- A fixed axle on which one rear wheel of a toy truck rolls freely. Children unscrew the wheel and put it back.
- Datum: axle line, distances outward from the truck's mid-plane.
- Chassis: an upright slot at 19.3 to 21.7 mm, 18.4 mm wide, runs from 13 mm below the axle line to ribs 10.15 mm above it. The side wall, 27.5 to 29 mm out, has a 15.1 mm round seat.
- Hub: bore 14.8 mm from 39.5 to 45 mm, then 12.4 mm from 48 to 54.5 mm, where a 2 mm web with a 9.9 mm hole begins.
- Toy screw: 8 mm thread, 3 mm pitch, 14 mm long, shoulder 9.4 × 3 mm, flange 15.5 mm. Driven tight, it must not brake the wheel.
- Load: the whole truck, 4.2 N, set down on one wheel, 45 mm out.
- 200,000 a year.

This stub is both bearing and nut, so I choose acetal: it slides well against the hub without grease. Bending is slight: 4.2 N × 16 mm from the wheel to the chassis wall is 67 N mm.

It needs no fastener of its own. A 2 mm foot, 18 by 20 mm, drops into the chassis slot, stops the stub turning and can't be pulled out sideways. The body is 15 mm across at the foot and steps down to a 12.2 mm spigot; the hub runs on both.

The screw's shoulder seats on a cone 0.3 mm inside the spigot's end. The flange therefore stops 0.3 mm clear of the hub, however hard the child turns.

A solid bar this thick would sink and cool slowly, so it is cored from the foot and keeps a 1.6 mm wall. The same core reaches the back of the thread, a single 340° flight, and a straight pull releases it.

The model, in CadQuery:

```python
"""Rear axle stub. z runs outward along the axle line from the foot's inner face, 19.5 mm from the truck's mid-plane; x lies along the truck."""

import math
import cadquery as cq

WALL = 1.6
DRAFT = 1.0
FINE = 0.6  # draft of ribs, bosses and bores
ROOT = 0.8  # radius of inside corners
THREAD_D, THREAD_PITCH, THREAD_DEPTH = 8, 3, 1.1
GROOVE_W, FLANK, GROOVE_AT = 1.2, 30, (40, 0.4)  # width at the root, angle; where it starts, by angle and height over the tip
SCREW_L = 14
CLEAR_D = 9.9  # hole for the shoulder
BOSS_D, NUT_D, NUT_DEPTH = 12, 8.5, 14.6  # boss and bore round the thread
SEATED = 2.6
FLIGHT_TIP, FLIGHT_PLAY, FLIGHT_LEAD, WINDOW_D = 6.2, 0.25, 18, 8.7  # the play lies on the idle flank; each flight runs out over its lead angle
FULL_TURN = (-30, 310)
DRAG_AT, DRAG_LAND, DRAG_RAMP, DRAG_BITE = 32, 28, 11, 0.01  # angles from the flight's end, of its top and of each ramp; how far it presses in
STUB_D = 14.9
STUB_STEP = 44.5
STUB_END = 54.5
SPIGOT_D = 12.2
FOOT_X, FOOT_T, FOOT_W, FOOT_H = 19.5, 2, 18, 20  # the plate that keys a rear stub in the chassis
HUB_WEB, END_PLAY = 2, 0.3  # a rear wheel's screw locks on its shoulder and leaves the hub this play
AXLE_GEAR_X, AXLE_GEAR_W = 21.4, 3.5

REAR_SEAT = STUB_END + HUB_WEB + END_PLAY - FOOT_X


def slope(length, draft=FINE):
    return length * math.tan(math.radians(draft))


def polar(radius, angle):
    return radius * math.cos(math.radians(angle)), radius * math.sin(math.radians(angle))


def cone(start, end, d, draft=FINE):
    """A disc drawn along z, narrowing by the draft on its way."""
    length = abs(end - start)
    way = cq.Vector(0, 0, math.copysign(1, end - start))
    return cq.Workplane(obj=cq.Solid.makeCone(d / 2, d / 2 - slope(length, draft), length, cq.Vector(0, 0, start), way))


def half_groove(r):
    """Half the width of the screw's groove at a radius."""
    return GROOVE_W / 2 + slope(r - THREAD_D / 2 + THREAD_DEPTH, FLANK)


def helical(inner, outer, arc, play=0.0):
    """The section of the screw's groove between two radii, swept along the thread."""
    path = cq.Wire.makeHelix(THREAD_PITCH, THREAD_PITCH * arc / 360, THREAD_D / 2)
    return (
        cq.Workplane("XZ")
        .polyline([
            (inner, -half_groove(inner)),
            (outer, -half_groove(outer)),
            (outer, half_groove(outer) - play),
            (inner, half_groove(inner) - play),
        ])
        .close()
        .sweep(path, isFrenet=True)
    )


def groove_z(angle):
    return GROOVE_AT[1] - SCREW_L + THREAD_PITCH * (1 + (angle - GROOVE_AT[0]) / 360)


def flight(start, end):
    """A length of inside thread."""
    run = (
        helical(FLIGHT_TIP / 2 - 0.1, WINDOW_D / 2 + 0.3, end - start + 10, FLIGHT_PLAY)
        .rotate((0, 0, 0), (0, 0, 1), start - 5)
        .translate((0, 0, groove_z(start - 5)))
    )
    inner, outer, last = FLIGHT_TIP / 2, (WINDOW_D + 0.3) / 2, end - FLIGHT_LEAD
    fan = (
        cq.Workplane("XY")
        .moveTo(*polar(outer, start))
        .threePointArc(polar(outer, (start + end) / 2), polar(outer, end))
        .lineTo(*polar(inner, last))
        .threePointArc(polar(inner, (start + last) / 2), polar(inner, start))
        .close()
        .extrude(-SCREW_L)
    )
    return run.intersect(fan)


def drag(angle):
    """The friction pad on a flight's idle flank, ramped both ways."""
    inner, outer, sunk = FLIGHT_TIP / 2 + 0.08, NUT_D / 2 + 0.15, -FLIGHT_PLAY - 0.05

    def section(a, rise):
        corners = [(inner, 0), (outer, 0), (outer, half_groove(outer) + rise), (inner, half_groove(inner) + rise)]
        return cq.Wire.makePolygon([cq.Vector(*polar(r, a), groove_z(a) + z) for r, z in corners], close=True)

    first, last = angle - DRAG_LAND / 2, angle + DRAG_LAND / 2
    land = [section(first + DRAG_LAND * k / 4, DRAG_BITE) for k in range(5)]
    return cq.Workplane(obj=cq.Solid.makeLoft([section(first - DRAG_RAMP, sunk), *land, section(last + DRAG_RAMP, sunk)], True))


def window(start, end, out):
    """The other half of the mould reaches the backs of the flights through this, and meets the first in steps along their crests."""
    top = groove_z(end)
    blade = cone(-out, top, WINDOW_D + 2 * slope(out + top))
    count = math.ceil((end - start + 20) / 120)
    for k in range(count):
        angles = [start - 10 + (k + f) * (end - start + 20) / count for f in (0, 0.5, 1)]
        level = groove_z(angles[1]) - FLIGHT_PLAY / 2
        above = (
            cq.Workplane("XY", origin=(0, 0, level))
            .polyline([(0, 0), *(polar(BOSS_D, a) for a in angles)])
            .close()
            .extrude(-level)
        )
        blade = blade.cut(above)
    return blade


def stub_at(x):
    """A stub's diameter, which narrows outward by its draft."""
    return STUB_D - 2 * slope(x - AXLE_GEAR_X - AXLE_GEAR_W)


def stub_hollow():
    """A rear stub is cored out from its foot"""
    return cone(0, STUB_STEP - FOOT_X - 1.8, STUB_D - 2 * WALL).faces(">Z").edges().fillet(ROOT)


def make_rear_stub():
    step, end = STUB_STEP - FOOT_X, STUB_END - FOOT_X
    tip = SPIGOT_D / 2 - 0.07
    mouth = REAR_SEAT - SEATED

    foot = (
        cq.Workplane("XY")
        .placeSketch(cq.Sketch().rect(FOOT_W, FOOT_H).vertices().fillet(2))
        .extrude(FOOT_T, taper=DRAFT)
    )
    # the stub and its round end
    stub = (
        cq.Workplane("XZ")
        .polyline([
            (0, FOOT_T),
            (stub_at(FOOT_X + FOOT_T) / 2, FOOT_T),
            (stub_at(STUB_STEP) / 2, step),
            (tip + slope(end - step), step),
            (tip, end - 0.25),
            (tip - 0.25, end),
            (0, end),
        ])
        .close()
        .revolve(360, (0, 0, 0), (0, 1, 0))
    )
    shoulder = cq.Workplane("XY", origin=(0, 0, mouth)).circle((CLEAR_D - 0.2) / 2).extrude(end - mouth)
    nut_bore = cone(mouth, REAR_SEAT - NUT_DEPTH, NUT_D).union(cone(mouth, mouth - 0.4, NUT_D + 0.7, 45))
    seat = (0, 0, REAR_SEAT)

    return (
        foot.union(stub)
        .cut(shoulder)
        .cut(stub_hollow())
        .cut(nut_bore)
        .cut(window(*FULL_TURN, NUT_DEPTH + 2).translate(seat))
        .union(flight(*FULL_TURN).translate(seat))
        .union(drag(FULL_TURN[0] + DRAG_AT).translate(seat))
    )


result = make_rear_stub()
```
